Between the two driven rolls of a wire feeder, 1.2 mm steel wire has to be kept from buckling. The same piece stops the two pressure arms when they are swung open.

Datum: midway between the rolls on the wire's line; x along the feed, z up. The mounting plate's face is 12.5 mm behind the wire.
- Rolls at (±25, −18), 36 mm across; their gear teeth are 42 mm across and lie within 7.5 mm of the plate.
- Pressure rollers at (±25, 11.6), 22 mm across.
- Arms pivot at (±12, 29). Closed, they come to 5 mm from the middle above z = 5.
- M3 threads in the plate at (0, 9) and (0, 33).
- The first roll pushes with 85 N.
- New wire must thread itself through.
- The wire is live, and so is the plate, which stands on insulation; dust and copper flakes collect.
- Make 1,000 a year.

From roll to roll the wire would span 50 mm. With pinned ends, 1.2 mm steel wire buckles there at about 82 N, which leaves nothing in hand against the 85 N push. A guide 17 mm long leaves 16.5 mm free on each side. The cone at its entry doesn't hold the wire and adds 3 mm to the first span, which at 19.5 mm holds about 540 N; the second holds about 750 N.

Length is limited by the roll gears: at 17 mm the guide's lower corners clear the tooth tips by about 0.8 mm. The wire runs in a 2.5 mm bore, with a cone that opens to 6 mm at the entry, so a new end finds its way in.

Above the guide stands a post 8 mm wide, up to z = 38. It clears the closed arms by 1 mm a side and catches them when open. Two M3 screws pass through it into the plate.

I mill it in one piece, 18 mm deep, from C360 brass, which machines fast and doesn't score steel wire. Tumbling smooths the edges.

CAD program (FreeCAD, mm):

```python
"""Middle guide. x and z run from the brief's datum; in y the wire lies at -44.5 and the plate's face at -32."""

import math
import FreeCAD as App
import Part
from FreeCAD import Vector

X, Y = Vector(1, 0, 0), Vector(0, 1, 0)

CLEARANCE = {3: 3.4, 4: 4.5, 5: 5.5, 6: 6.6, 8: 9, 10: 11, 12: 14, 16: 18}
WIRE_Y = -44.5
FEED_PLATE = (74, -76, 38, -32, 14)  # half length, from z, to z, face y, thickness
MIDDLE_GUIDE, MIDDLE_GUIDE_T, GUIDE_MOUTH = [(8.5, -4, 0.5), (8.5, 4, 0.5), (4, 4, 3.2), (4, 38, 0.5)], 18, 6  # one half; the open arms rest on its post
GUIDE_BORE = 2.5
MIDDLE_GUIDE_SCREWS = [Vector(0, FEED_PLATE[3], z) for z in (9, 33)]
SCREW_SIZE = 3


def rounded(corners, y):
    """The face at y of a polygon with square corners (x, z, radius)."""
    edges = []
    points = [Vector(x, y, z) for x, z, _ in corners]
    arcs = []
    for i, (_, _, radius) in enumerate(corners):
        point = points[i]
        into = (point - points[i - 1]).normalize()
        away = (points[(i + 1) % len(points)] - point).normalize()
        centre = point + (away - into) * radius
        middle = centre + (point - centre).normalize() * radius
        arcs.append((point - into * radius, middle, point + away * radius))
    for i, (start, middle, end) in enumerate(arcs):
        edges.append(Part.Arc(start, middle, end).toShape())
        edges.append(Part.LineSegment(end, arcs[(i + 1) % len(arcs)][0]).toShape())
    return Part.Face(Part.Wire(edges))


def wire_way(x0, x1):
    """A bore with a coned mouth at x0."""
    mouth_depth = (GUIDE_MOUTH - GUIDE_BORE) / 2 / math.tan(math.radians(30))
    profile = [(0, 0), (GUIDE_MOUTH, 0), (GUIDE_BORE, mouth_depth), (GUIDE_BORE, x1 - x0), (0, x1 - x0), (0, 0)]
    face = Part.Face(Part.makePolygon([Vector(x0 + x, WIRE_Y + d / 2, 0) for d, x in profile]))
    return face.revolve(Vector(x0, WIRE_Y, 0), X, 360)


def middle_guide_outline():
    return rounded(MIDDLE_GUIDE + [(-x, z, r) for x, z, r in MIDDLE_GUIDE[::-1]], FEED_PLATE[3])


guide = middle_guide_outline().extrude(Y * -MIDDLE_GUIDE_T)
guide = guide.cut(wire_way(-MIDDLE_GUIDE[0][0], MIDDLE_GUIDE[0][0]))

# Clearance holes through the grip
for p in MIDDLE_GUIDE_SCREWS:
    guide = guide.cut(Part.makeCylinder(CLEARANCE[SCREW_SIZE] / 2, MIDDLE_GUIDE_T, p, Y * -1))

result = guide
Part.show(result)
```
